A spraying drone keeps its electronics in a flat six-sided box. This part closes the box's rear side against spray and dust. Measure from the middle of the wall, seen from outside.

- Two plates, 2.5 mm thick, lie above and below with 45 mm between them. Other pieces hold them apart.
- Each plate has two slots for this part, 2.2 mm wide and centred 45 mm to either side. Their straight flanks are 24 mm long and their ends round.
- Hinge blocks leave 174.4 mm between them at the wall's inner face.
- A status lamp, 28 mm square, is taped to the middle of the outside.
- The lamp's lead enters 37 mm to the left. Its plug, about 7 x 5 mm, must pass through.
- A foam piece, 36 x 20 mm and centred 30 mm to the left, is glued inside to shut that opening.
- Quantity: 300 a year.

The wall carries almost nothing, so it can be a flat piece that the plates trap. I rout it from 2 mm phenolic laminate, which slides into the 2.2 mm slots and needs no tool of its own.

Its body is 174 x 44.8 mm. The 0.2 mm missing in height keeps the plates from resting on it. Two tabs above and two below are 24 mm long, matching the slots' straight flanks, and the part is 50 mm high over them, flush with the plates' outer faces. A 2.2 mm hole beside each tab root removes the radius that a cutter would leave there, so the plate can come down fully.

The wall doesn't keep spray and dust out by itself. Each of the eight holes leaves an opening 2.2 mm wide and 1.2 mm high beside the plate, and the edges leave slits of 0.1 mm at the plates and 0.2 mm at the hinge blocks. In the slots, another 0.1 mm along each face of the tabs leads through the plates into the box. So I have all of them sealed with neutral-cure silicone once the plates are screwed down: a 3 mm bead runs round all four edges outside and fills the holes, and the slots are sealed over their whole length, round ends included, on the plates' outer faces. Whoever lifts a plate later must cut the silicone and renew it.

The lead's opening is 26 x 10 mm, centred 30 mm to the left. The plug passes easily, the foam keeps a 5 mm gluing edge all round, and the opening ends 3 mm short of the lamp.

The part in CadQuery (millimetres):

```python
"""Rear wall. Its edges and relief holes and the plates' slots are sealed with silicone once the plates are on."""

import cadquery as cq

PLATE_T, BOX_H = 2.5, 45
WALL_L = 174
WALL_T = 2
WALL_PLAY = 0.2
TAB_L, TAB_AT, TAB_RELIEF = 24, 45, 2.2
LAMP_SLOT_AT, LAMP_SLOT = -30, (26, 10)


def wall_outline():
    """Upper half of the wall, closed along its centre line."""
    edge_y = (BOX_H - WALL_PLAY) / 2
    tab_y = BOX_H / 2 + PLATE_T
    outline = cq.Workplane("XY").moveTo(-WALL_L / 2, 0).lineTo(-WALL_L / 2, edge_y)
    for x in (-TAB_AT, TAB_AT):
        left, right = x - TAB_L / 2, x + TAB_L / 2
        outline = (
            outline.lineTo(left - TAB_RELIEF, edge_y)
            .threePointArc((left - TAB_RELIEF / 2, edge_y - TAB_RELIEF / 2), (left, edge_y))
            .lineTo(left, tab_y)
            .lineTo(right, tab_y)
            .lineTo(right, edge_y)
            .threePointArc((right + TAB_RELIEF / 2, edge_y - TAB_RELIEF / 2), (right + TAB_RELIEF, edge_y))
        )
    return outline.lineTo(WALL_L / 2, edge_y).lineTo(WALL_L / 2, 0).close()


wall = wall_outline().extrude(WALL_T).mirror("XZ", union=True)

lamp_slot = (
    cq.Workplane("XY")
    .center(LAMP_SLOT_AT, 0)
    .rect(*LAMP_SLOT)
    .extrude(WALL_T)
    .edges("|Z")
    .fillet(2.5)
)

result = wall.cut(lamp_slot)
```
